- Ties a robot's top and bottom plates together at the rim of the opening in the middle of its body.
- Datum: the rim's face. Both plates are 6 mm thick, 23 mm apart, with notches 26.6 wide and 3 deep in the rim.
- Top plate: two M2 threads in the rim at mid-thickness, 18 mm apart. There is free space in front of them.
- Bottom plate: a cross fills the opening and leaves less than 40 mm in front of a pair placed like that, too little for a drill. Its underside is open, with two M3 threads 18 mm apart, 9.5 mm back from the rim's face.
- A circuit board is lifted out through the opening, so the rim must stay clear.
- Load: up to 96 N sideways between the plates, along the rim.
- 40 a year.

The two plates have to be reached from different sides: the top one from inside the opening, the bottom one from below. That asks for an L, so I saw 26 mm lengths from 3 mm aluminium angle instead of bending or machining a corner.

The upright fills both notches and ends flush with the rim. Two countersunk M2 holes take the screws into the top plate. The foot runs 15 mm back under the bottom plate, with two 3.4 mm holes at 9.5 mm for the M3 screws.

Between its ends the upright is milled to a waist 10 mm wide, with 1.6 mm radii left by the cutter. At 96 N the ends of the waist see about 96 x 10.5 / 50 = 20 MPa, which is little for this alloy. Two 3 mm holes go through the waist, 10 mm apart.

The part in FreeCAD (millimetres):

```python
"""Opening bracket. Cut from an angle; z = 0 is its face, flush with the rim's, and its foot points to +z. x runs upward from midway between the plates."""

import FreeCAD as App
import Part
from FreeCAD import Vector

CORNER_R = 1.6  # inside corners of the milled waist
PLATE_THICK, PLATE_GAP = 6, 23
BODY_DEPTH = 2 * PLATE_THICK + PLATE_GAP
BRACKET_THICK, BRACKET_WIDTH = 3, 10
FLANGE_WIDTH, FLANGE_HEIGHT, FLANGE_PITCH = 26, 7, 18
BRACKET_PITCH = BODY_DEPTH - PLATE_THICK
BRACKET_HOLE_D = 3
FOOT_LENGTH, FOOT_SCREW_AT = 15, 9.5  # from the bracket's face
M2_CLEAR, M3_CLEAR = 2.4, 3.4
M2_SINK_D = 4.5
EAR_PITCH_Y = 10
UP = Vector(0, 0, 1)


def quartered(points):
    """A closed outline from its quarter in +x, +y, listed from the x axis toward the y axis."""
    half = [*points, *((-x, y) for x, y in reversed(points))]
    return [*half, *((-x, -y) for x, y in half)]


def bracket_holes():
    return [(k * EAR_PITCH_Y / 2, 0) for k in (-1, 1)]


def screw_holes(name):
    """The countersunk holes of that bracket; those round the opening have only the upper ones."""
    levels, rows = (1,) if name == "Opening bracket" else (-1, 1), (0,) if name == "Strip bracket" else (-1, 1)
    return [(i * BRACKET_PITCH / 2, j * FLANGE_PITCH / 2) for i in levels for j in rows]


def foot_holes():
    """In an opening bracket's own coordinates, on the underside of its foot."""
    return [(-BODY_DEPTH / 2 - BRACKET_THICK, k * FLANGE_PITCH / 2, FOOT_SCREW_AT) for k in (-1, 1)]


def flanged_outline():
    step = BODY_DEPTH / 2 - FLANGE_HEIGHT
    return quartered([(BODY_DEPTH / 2, FLANGE_WIDTH / 2), (step, FLANGE_WIDTH / 2), (step, BRACKET_WIDTH / 2)])


def milled_plate(outline):
    """A plate of a bracket's outline, with the inside corners that a cutter leaves."""
    points = [Vector(x, y, 0) for x, y in outline]
    plate = Part.Face(Part.makePolygon(points + points[:1])).extrude(UP * BRACKET_THICK)
    inside = []
    for e in plate.Edges:
        c = e.CenterOfMass
        upright = abs(c.z - BRACKET_THICK / 2) < 1e-6
        if upright and abs(c.x) < PLATE_GAP / 2 and abs(c.y) < BRACKET_WIDTH:
            inside.append(e)
    return plate.makeFillet(CORNER_R, inside) if inside else plate


plate = milled_plate(flanged_outline())
foot = Part.makeBox(
    BRACKET_THICK, FLANGE_WIDTH, FOOT_LENGTH,
    Vector(-BODY_DEPTH / 2 - BRACKET_THICK, -FLANGE_WIDTH / 2, 0),
)
bracket = plate.fuse(foot).removeSplitter()

holes = [Part.makeCylinder(M3_CLEAR / 2, BRACKET_THICK, Vector(*at), Vector(1, 0, 0)) for at in foot_holes()]
for x, y in bracket_holes():
    holes.append(Part.makeCylinder(BRACKET_HOLE_D / 2, BRACKET_THICK, Vector(x, y, 0), UP))
sink_depth = (M2_SINK_D - M2_CLEAR) / 2  # 90 degree countersink
for x, y in screw_holes("Opening bracket"):
    holes.append(Part.makeCylinder(M2_CLEAR / 2, BRACKET_THICK, Vector(x, y, 0), UP))
    holes.append(Part.makeCone(M2_SINK_D / 2, M2_CLEAR / 2, sink_depth, Vector(x, y, 0), UP))
for hole in holes:
    bracket = bracket.cut(hole)

result = bracket.removeSplitter()
Part.show(result)
```
